Close the outer end of the starboard wing and house its green position light. The datum is the axis of the wing's outer spar at the end of the skins.

There the wing's chord is 209 mm, from 50 mm ahead of the axis to 159 mm behind, and about 30 mm deep inside. The skins are 1.2 mm sheet. The spar, a 20 mm tube, stops 2 mm short of the skins' end. The last 18 mm inside the skins are free for a joint. The light's lens is a block 40 mm wide and 18 mm deep that forms part of the leading edge, centred 40 mm outboard. The flange of its LED, 5.8 mm across, stands 1 mm out of the middle of the lens's back, 5.5 mm below the spar's axis. Its lead comes from inside the wing.

Expect 40 N of lift on the tip in a hard pull-up, plus rain, sun and knocks in handling. We fit 60 a year.

The tip curves in every direction and has sockets inside, and only 60 are wanted, so I sinter it from PA12 in one piece.

It carries on the wing's section for 150 mm. The leading edge sweeps back, the chord shrinks to about 25 mm, and the end rises by 28 mm, so that the outline closes gently.

An 18 mm spigot fits inside both skins with 0.15 mm for glue. A 20.3 mm socket takes the end of the spar, so the 40 N go into the tube as well as into the thin sheet.

Most of the inside is hollow, with walls of about 2 mm or more, and open toward the wing, which lets the powder out. Inside the spigot, a 2 mm web ties the spar's socket to the upper and lower walls. The last 39 mm are solid, where the section is thin and knocks arrive. The pocket for the lens has 0.1 mm of glue room and a 6.2 mm hole for the LED's flange and the lead.

CAD program (build123d, mm):

```python
"""Starboard wing tip.

x runs inboard, y aft and z up; the datum, the spar's axis at the end of the skins, lies at (-2100, 0, 8).
The port tip is drawn first, at positive x, and mirrored at the end.
"""

import math
from functools import cache
from build123d import *

GLUE = 0.1  # bond line
UPPER = (((0, 0), (0, 0.043), (0.09, 0.1), (0.26, 0.112)), 0.44, 0.6, 0.185)  # 14% thick with 3% of camber
LOWER = (((0, 0), (0, 0.027), (0.05, 0.048)), 0.17, 0.3, 0.0615)
SKIN = 1.2
SPAR_UP = 8
ROOT_LEAD, ROOT_TRAIL, LEAD_SWEEP, TRAIL_SWEEP = -134, 293, 2.3, 3.65  # on the centre line, from the spar
ROOT_X = 100
TIP_X = 2100
BLEND_X, BLEND_LEAD, BLEND_DEPTH = 260, 26, 0.7  # the root swells into the fuselage
TIP = [(2145, 6, 0, 0, 1), (2182, 24, 0, 2, 0.95), (2211, 56, 2, 6, 0.85), (2235, 118, 7, 15, 0.75), (2250, 182, 14, 28, 0.9)]  # x, lead set back, trail set back, rise, thickness
SPIGOT = 18
LIGHT_X, LIGHT_W, LIGHT_DEEP, LIGHT_Z = 2140, 40, 18, 2.5
OUTER_SPAR_D = 20
OUTER_SPAR_X = (1150, 2098)


def tan(degrees):
    return math.tan(math.radians(degrees))


HERE = Pos()
AFT = Rot(-90, 0, 0)
OUT = Rot(0, 90, 0)


def rod(d, z0, z1, at=HERE):
    """A cylinder along the z of a place."""
    return at * Solid.make_cylinder(d / 2, abs(z1 - z0), Plane.XY.offset(min(z0, z1)))


def block(x0, x1, y0, y1, z0, z1):
    return Solid.make_box(x1 - x0, y1 - y0, z1 - z0, Plane((x0, y0, z0)))


def cut(*solids):
    add(list(solids), mode=Mode.SUBTRACT)


def spaced(start, end, count, power=1):
    """Stations from start to end; a power over 1 crowds them at the start."""
    return [start + (end - start) * (k / count) ** power for k in range(count + 1)]


def bezier(points, t):
    """The point at t and the direction there."""
    while len(points) > 2:
        points = [(a[0] + (b[0] - a[0]) * t, a[1] + (b[1] - a[1]) * t) for a, b in zip(points, points[1:])]
    (y0, z0), (y1, z1) = points
    return (y0 + (y1 - y0) * t, z0 + (z1 - z0) * t), (y1 - y0, z1 - z0)


def nose_curve(profile, lead, trail, thick):
    nose, helper, start, slope = profile
    return [(lead + u * (trail - lead), v * thick * (trail - lead)) for u, v in (*nose, *((u, slope * (1 - u)) for u in (helper, start)))]


def side_edges(x, profile, sign, lead, trail, thick=1, out=0, stop=0):
    """One side of the section at x, from the nose to stop ahead of the trailing edge. out: 0 is the skin's inner face, SKIN its outer one."""
    control, points, ways = nose_curve(profile, lead, trail, thick), [], []
    steps = spaced(0, 1, 10, 1.3)
    for t in steps:
        (y, z), (dy, dz) = bezier(control, t)
        size = math.hypot(dy, dz)
        points.append(Vector(x, y - out * dz / size, sign * (z + out * dy / size)))
        ways.append(Vector(0, dy, sign * dz) * (len(control) - 1))
    slope = profile[3] * thick
    end = (x, trail - stop, sign * (slope * stop + out * math.hypot(1, slope)))
    return [Edge.make_spline(points, [ways[0], ways[-1]], parameters=steps, scale=False), Edge.make_line(points[-1], end)]


def wing(x, sign):
    """Profile, lead, trail and thickness of the wing's upper (1) or lower (-1) side at x."""
    blend = max((BLEND_X - x) / (BLEND_X - ROOT_X), 0) ** 2
    lead, trail = ROOT_LEAD + x * tan(LEAD_SWEEP), ROOT_TRAIL - x * tan(TRAIL_SWEEP)
    swollen = lead - BLEND_LEAD * blend
    return (UPPER, swollen, trail, (trail - lead) / (trail - swollen)) if sign > 0 else (LOWER, swollen, trail, 1 + BLEND_DEPTH * blend)


def edges_of(panel, x, sign, out=0, stop=0):
    profile, *rest = panel(x, sign)
    return side_edges(x, profile, sign, *rest, out, stop)


def foil(panel, x, out=SKIN, stop=0):
    upper, lower = (edges_of(panel, x, sign, out, stop) for sign in (1, -1))
    return Wire([*upper, Edge.make_line(upper[1] @ 1, lower[1] @ 1), *lower])


def tip_section(row, out, stop=0):
    x, back, on, rise, thick = row

    def panel(x, sign):
        profile, lead, trail, _ = wing(x, sign)
        return profile, lead + back, trail + on, thick

    return Pos(0, 0, rise) * foil(panel, x, out, stop)


TIP_ROWS = [(TIP_X + GLUE, 0, 0, 0, 1), *TIP]
LIGHT_AT = Pos(LIGHT_X, wing(LIGHT_X, 1)[1] + LIGHT_DEEP, LIGHT_Z)


@cache
def tip_outside():
    return Solid.make_loft([tip_section(row, SKIN) for row in TIP_ROWS])


def light_box(gap):
    return LIGHT_AT * block(-LIGHT_W / 2 - gap, LIGHT_W / 2 + gap, -40, gap, -30, 30)


@cache
def make_port_wing_tip():
    start = TIP_X - SPIGOT
    with BuildPart() as tip:
        add(tip_outside())
        add(Solid.make_loft([foil(wing, x, -0.15, 8) for x in (start, TIP_X + 1)], ruled=True))
        seat = [rod(OUTER_SPAR_D + 4, start - 2, TIP_X + 2, Pos(0, 0, SPAR_UP) * OUT), block(start - 2, TIP_X + 2, -1, 1, -40, 40), light_box(2)]
        rooms = [*(tip_section((x, 0, 0, 0, 1), -2, 24) for x in (start - 1, TIP_X + 4)), *(tip_section(row, -0.8, 22) for row in TIP[:3])]
        cut(Solid.make_loft(rooms, ruled=True) - seat)
        cut(rod(OUTER_SPAR_D + 3 * GLUE, start - 1, OUTER_SPAR_X[1] + 1, Pos(0, 0, SPAR_UP) * OUT), light_box(GLUE), rod(6.2, 0, 5, LIGHT_AT * AFT))
    return tip.part


part = make_port_wing_tip()

result = mirror(part, Plane.YZ)
```
